This frame covers a robot's doorway, hides the hinges and gives the door its seat; 300 a year. Heights are from the floor, widths from the centre line, depths forward from the cabinet's face. The door is 288 x 646 mm with R40 corners, starts at 304 mm, and has its back at 16 mm and its face at 33 mm; 3 mm behind it is for foam. Six M4 standoffs end at 10 mm depth, 139 mm to each side at heights of 350, 600 and 900. Hinge pins stand 163 mm to the left at 430 and 830, 20 mm deep, with arms 14 mm tall that swing 110°. The blocks that hold them reach from 21 mm below these heights to 15 mm above, and a 3 mm lead runs to the door 31 mm above the upper one. A 10 mm striker enters 136 mm to the right at 700; two 8 mm devices look out at 137 mm, at 735 and 756. The cabinet's front allows 194 mm to each side, from 228 to 991 mm high. It has an opening for the frame, 0.5 mm larger all round; its side edges are rounded by R28, so the frame's rim reaches in to 15 mm behind the face. It is wiped daily.

Hinges that stay out of sight need a hollow bar beside the door, and a hollow frame of this size is a natural vacuum forming in ABS, with a wall of 3 mm. It measures 376 × 750 mm and 48 mm deep, and its face is level with the door's. Outer edges of R26 and a lip of R8 draw well in forming and are easy to wipe. The draw stretches the sheet to about 1.4 times its area, so it must start at 4 mm, which leaves 2.9 mm on average; a 3 mm sheet would leave only 2.2 mm.

The door lies in a recess with a gap of 2.7 mm at the door's back. The recess ends in a ledge at 13 mm depth, which leaves the 3 mm for foam and rests on the standoffs. The doorway routed in it is 18 mm smaller than the door on every side.

Two notches, each 64 mm high, reach from 24 mm below the hinge's height to 40 mm above. They let the hinge arms and their blocks through, and the upper one the door's lead as well. The striker's hole is 13 mm and shifted outward by 0.5 mm, because the striker swings that way. Screw holes of 6 mm let the long frame grow by 1 mm each way.

The part in CadQuery (millimetres):

```python
"""Door surround. x to the right from the centre line, y to the rear, z up from the floor; the cabinet's face is at y = -195."""

import math
import cadquery as cq

WALL = 3  # after forming
DRAFT = 3
SURROUND_W, SURROUND_LOW, SURROUND_TOP, SURROUND_R, SURROUND_EDGE, LIP_R = 376, 240, 990, 62, 26, 8
SURROUND_BACK, LEDGE, LEDGE_W = -180, -208, 18  # the door's seat
DOOR_W = 288
DOOR_LOW = 304
DOOR_TOP = 950
DOOR_R = 40
DOOR_FACE = -228
DOOR_GAP = 2.5
FRAME_X = 139
FIX_Z = (350, 600, 900)
SHELL_HOLE = 6
HINGE_Z = (430, 830)
NOTCH_X = -152
NOTCH_H = 64
NOTCH_RISE = 8
NOTCH_Y = -221
LATCH_X = 136
LATCH_Z = 700
STRIKER_D = 10
STRIKER_SWING = 1  # the striker's head swings outward as the door opens, so its hole has so much more room on that side
PLUNGER_AT = (137, 735)
SENSOR_AT = (137, 756)
PLUNGER_HOLE = 9
SIDES = (-1, 1)


def tan(angle):
    return math.tan(math.radians(angle))


def facing(y, x=0, z=0):
    """A workplane that looks ahead; its sketch has x and z."""
    return cq.Workplane("XZ", origin=(x, y, z))


SHELL_SCREWS = [(s * FRAME_X, z) for s in SIDES for z in FIX_Z]


def rounded(y, depth, width, low, top, radius, x=0, taper=0):
    """A block with rounded corners that rises ahead from y."""
    outline = cq.Sketch().rect(width, top - low).vertices().fillet(radius)
    return facing(y, x, (low + top) / 2).placeSketch(outline).extrude(depth, taper=taper)


def door_block(y, depth, grow=0, taper=0):
    return rounded(y, depth, DOOR_W + 2 * grow, DOOR_LOW - grow, DOOR_TOP + grow, DOOR_R + grow, taper=taper)


def doorway():
    """The opening in the surround's ledge, with notches for the hinges and a lobe round the striker."""
    depth = SURROUND_BACK - NOTCH_Y
    opening = door_block(SURROUND_BACK, depth, -LEDGE_W)
    for z in HINGE_Z:
        middle = z + NOTCH_RISE
        opening = opening.union(
            rounded(SURROUND_BACK, depth, 40, middle - NOTCH_H / 2, middle + NOTCH_H / 2, 5.5, x=NOTCH_X + 20)
        )
    opening = opening.cut(facing(SURROUND_BACK, LATCH_X, LATCH_Z).circle(12).extrude(depth))
    edge_x = DOOR_W / 2 - LEDGE_W
    lobe = cq.selectors.BoxSelector(
        (edge_x - 1, NOTCH_Y - 1, LATCH_Z - 12), (edge_x + 1, SURROUND_BACK + 1, LATCH_Z + 12)
    )
    return opening.edges("|Y").edges(lobe).fillet(5.5)


def surround_body(inset=0):
    """A drafted form with a rounded crown and the door's recess. With an inset it is the room inside."""
    body = (
        rounded(
            SURROUND_BACK,
            SURROUND_BACK - DOOR_FACE - inset,
            SURROUND_W - 2 * inset,
            SURROUND_LOW + inset,
            SURROUND_TOP - inset,
            SURROUND_R - inset,
            taper=DRAFT,
        )
        .faces("<Y")
        .edges()
        .fillet(SURROUND_EDGE - inset)
    )
    # the door's recess
    body = body.cut(door_block(LEDGE + inset, 25, DOOR_GAP + inset * (1 - tan(DRAFT)), taper=-DRAFT))
    lip = body.faces("<Y").val().innerWires()[0].Edges()
    body = body.newObject(lip).fillet(LIP_R - inset)
    return body.faces("|Y").faces(">Y[1]").edges().fillet(2 + inset)


LEDGE_HOLES = [
    (SHELL_SCREWS, SHELL_HOLE),
    ([(LATCH_X + STRIKER_SWING / 2, LATCH_Z)], STRIKER_D + 2 + STRIKER_SWING),
    ([PLUNGER_AT, SENSOR_AT], PLUNGER_HOLE),
]

surround = surround_body().cut(surround_body(WALL)).cut(doorway())
for points, size in LEDGE_HOLES:
    surround = surround.cut(
        facing(LEDGE + 2 * WALL).pushPoints(points).circle(size / 2).extrude(2 * WALL + 0.5)
    )

result = surround
```
